Please design the middle joint of a thruster's housing. It ties three things together: the bearing housing in front, the motor, and the dry can that covers the motor.

Datum: z = 0 where the bearing housing's shoulder meets your part, z rising towards the motor.
- Bearing housing: a 39.95 mm spigot, 7 mm long, with an O-ring, then M38 x 1 up to z = 14.
- A sleeve from the bearings, 18.9 by 16 mm, ends at z = 24 and needs a stop. It brings up to 60 N.
- Motor: 36 mm in diameter, front face at z = 27, with a 13 mm boss 2 mm high and two M3 holes 25 mm apart.
- A 12 mm coupling turns on the axis.
- Can: mouth at z = 18, bore 44 mm for 7.5 mm, then M42 x 1, 17 mm deep in all.

Motor torque peaks at 0.18 N m, and shaft and motor must agree within 0.2 mm. The joints hold out water at 0.5 MPa and are opened for service. We need 80 a year.

The job is two sealed screw joints and a motor mount on one axis, which suits a turned piece; I make it from anodised aluminium.

The front is a socket for the bearing housing, with a 20° lead-in for its O-ring. Behind it a 3 mm web lies from z = 24 to 27. One face stops the bearings' sleeve and the other carries the motor, so the thrust never reaches the motor's own bearings. The web's 13.05 mm hole centres the motor's boss. With 0.05 mm of play there and the same at the spigot, the offset stays near 0.05 mm, well under 0.2.

Two 3.4 mm holes take the motor's screws, whose heads lie in a 34 mm room in front of the web.

At the back a 43.9 mm plug with a 2 mm O-ring and an M42 x 1 thread enters the can. Between the joints, the 52 mm body has six flats, 48 mm across, so that a spanner can open either joint.

The part in build123d (millimetres):

```python
"""Collar. Its z = 0 is the brief's datum; the stations from BEARING_AT to WEB_AT run from the bearing housing's tip, CONE_L in front of that."""

from dataclasses import dataclass
from build123d import *

CLEAR = {2: 2.4, 2.5: 2.9, 3: 3.4, 4: 4.5}  # ISO 273 clearance holes
SLIP, PILOT_SLIP = 0.1, 0.05  # a spigot under its bore; the two that line the motor up with the shaft
CORD_ROOM = 1.6
GROOVE_W = 2.65
GROOVE_AT = 2  # from a shoulder to its O-ring groove
PLUG_LAND, PLUG_L, SOCKET_L = 7, 14, 17  # the screwed and sealed joint of all cans
CONE_L = 30
CONE_BORE = 40
COLLAR_D, COLLAR_L, COLLAR_FLATS, CAN_BORE = 52, 18, 48, 44
BEARING_W = 6
BEARING_AT = 15
SPACER_L = 6
BEARING_STATIONS = (BEARING_AT, BEARING_AT + BEARING_W + SPACER_L)
BEARING_END = BEARING_STATIONS[1] + BEARING_W
COUPLING_AT = BEARING_END + 2
COUPLING_L = 17
COUPLING_BORE = 5
MOTOR_D = 36
MOTOR_BOSS = 13
MOTOR_PITCH = 25
MOTOR_SHAFT_L = 10
MOTOR_AT = COUPLING_AT + COUPLING_L - COUPLING_BORE + MOTOR_SHAFT_L
WEB_AT = MOTOR_AT - 3


def thread(male, d, pitch, start, end):
    """A thread between two points, or between two heights on the z axis."""
    start, end = ([0, 0, p] if isinstance(p, (int, float)) else list(p) for p in (start, end))
    return {"male": male, "d": d, "pitch": pitch, "from": start, "to": end}


@dataclass
class Turned:
    """A round piece: outside and inside as (diameter, z) with z rising, a third number being the radius of an arc to that point; grooves and inner recesses as (root diameter, z, width)."""

    outside: list
    inside: list = ()
    grooves: list = ()
    recesses: list = ()
    threads: list = ()

    def section(self):
        low, high = self.outside[0][1], self.outside[-1][1]
        points = [*self.outside, *reversed(self.inside or [(0, low), (0, high)]), self.outside[0]]
        with BuildSketch(Plane.XZ) as half:
            with BuildLine():
                for (d0, z0, *_), (d1, z1, *radius) in zip(points, points[1:]):
                    if radius:
                        RadiusArc((d0 / 2, z0), (d1 / 2, z1), -radius[0])
                    elif (d0, z0) != (d1, z1):
                        Line((d0 / 2, z0), (d1 / 2, z1))
            make_face()
            for cuts, side in ((self.grooves, Align.MIN), (self.recesses, Align.MAX)):
                for d, z, width in cuts:
                    with Locations((d / 2, z)):
                        Rectangle(2, width, align=(side, Align.MIN), mode=Mode.SUBTRACT)
        return half.sketch


def lower_end(d, z, size=0.5):
    """The chamfered end with which an outside starts; with a negative size, the mouth of a bore."""
    return [(d - 2 * size, z), (d, z + abs(size))]


def upper_end(d, z, size=0.5):
    return [(d, z - abs(size)), (d - 2 * size, z)]


def o_ring_groove(bore, z, room=CORD_ROOM):
    return bore - 2 * room, z, GROOVE_W


def plug(bore, z, slip=SLIP, room=CORD_ROOM):
    """Male half of a can's joint from its shoulder at z: outline, grooves and thread."""
    outline = [(bore - slip, z), *upper_end(bore - slip, z + PLUG_LAND, 0.4), (bore - 2, z + PLUG_LAND), *upper_end(bore - 2, z + PLUG_L, 0.7)]
    return outline, [o_ring_groove(bore, z + GROOVE_AT, room), (bore - 3.5, z + PLUG_LAND, 1.5)], [thread(True, bore - 2, 1, z + PLUG_LAND + 1.5, z + PLUG_L)]


def socket(bore):
    """Female half of a can's joint from its mouth at z = 0, with a 20 degree lead-in: outline, relief and thread."""
    step, relief = PLUG_LAND + 0.5, SOCKET_L - 2
    outline = [(bore + 0.8, 0), (bore, 1.1), (bore, step), (bore - 2, step), (bore - 2, SOCKET_L)]
    return outline, [(bore - 1.4, relief, 2)], [thread(False, bore - 2, 1, step, relief)]


collar_plug = plug(CAN_BORE, COLLAR_L)
collar_socket = socket(CONE_BORE)
COLLAR = Turned(
    outside=[*lower_end(COLLAR_D, 0, 2), *upper_end(COLLAR_D, COLLAR_L), *collar_plug[0]],
    inside=[*collar_socket[0], (34, SOCKET_L), (34, WEB_AT - CONE_L), (MOTOR_BOSS + PILOT_SLIP, WEB_AT - CONE_L), (MOTOR_BOSS + PILOT_SLIP, MOTOR_AT - CONE_L),
            (MOTOR_D + 0.6, MOTOR_AT - CONE_L), *upper_end(MOTOR_D + 0.6, COLLAR_L + PLUG_L, -0.4)],
    grooves=collar_plug[1], recesses=collar_socket[1], threads=[*collar_socket[2], *collar_plug[2]])


def flats_waste(length):
    """What six spanner flats take off the collar."""
    with BuildPart() as waste:
        with PolarLocations(COLLAR_FLATS / 2, 6):
            Box(4, COLLAR_D / 2, length, align=(Align.MIN, Align.CENTER, Align.MIN))
    return waste.part


flats = flats_waste(COLLAR_L)
with BuildPart() as collar:
    revolve(COLLAR.section(), Axis.Z)
    add(flats, mode=Mode.SUBTRACT)
    with Locations(*[(side * MOTOR_PITCH / 2, 0, 0) for side in (-1, 1)]):
        Hole(CLEAR[3] / 2, MOTOR_AT - CONE_L + 1)

result = collar.part
```
